Guide 0.8 mm solder wire over the last few centimetres to a soldering tip.

Origin: lower end of the iron's barrel, on its axis; x toward the wire's side, z up. The holder has a bore of 1.7 mm, 8 mm deep, that ends at x 19.3, z −5.3 and points at the iron, 21° below level. Your part is soldered into it.

The tip is a cone from Ø6.5 at z −11 to 1 mm at z −26. The wire should touch its flank 4 to 5 mm above the point, with no more than 6 mm of wire unguided. A nut, Ø14, surrounds the iron down to z −8.

Users pull the Ø6.5 tip cartridge straight down past your part, which must not be touched or moved. The tip runs at up to 450 °C. 300 a year.

Straight on at 21°, the wire would meet the cartridge near the top of the cone, far above the point. The guide has to bend down. I use stainless capillary tube, 1.6 mm outside with a 0.25 mm wall. Its 1.1 mm bore passes the 0.8 mm wire freely, and flux-cored solder hardly wets it.

The first 13 mm is straight: 8 mm in the holder and 5 mm free. A 29° bend of 8 mm radius, five tube diameters, then turns the tube to 50° below level, and 11 mm of straight tube aims the wire.

The mouth ends at x 4.3, z −17.8. From there the wire runs about 4.6 mm and meets the cone roughly 4.6 mm above its point. The mouth's nearest edge is 3.7 mm from the iron's axis, and the cartridge's radius is 3.25. With the wire drawn back, it slips past with nearly 0.5 mm to spare, and the aim stays.

The part in CadQuery (millimetres):

```python
"""Needle, in its own frame, not the brief's: the origin is its upper end, at the bottom of the holder's bore, and x lies along that bore, 21° off level. Starts at the origin toward -x, and dips toward -y."""

import math

import cadquery as cq

NEEDLE, NEEDLE_WALL, NEEDLE_RUNS, NEEDLE_BEND, NEEDLE_RADIUS = 1.6, 0.25, (13, 11), 29, 8

bend = math.radians(NEEDLE_BEND)
run = (
    cq.Workplane("XY")
    .lineTo(-NEEDLE_RUNS[0], 0)
    .tangentArcPoint((-NEEDLE_RADIUS * math.sin(bend), -NEEDLE_RADIUS * (1 - math.cos(bend))))
    .line(-NEEDLE_RUNS[1] * math.cos(bend), -NEEDLE_RUNS[1] * math.sin(bend))
    .wire()
)

result = (
    cq.Workplane("YZ")
    .circle(NEEDLE / 2)
    .circle(NEEDLE / 2 - NEEDLE_WALL)
    .sweep(run)
)
```
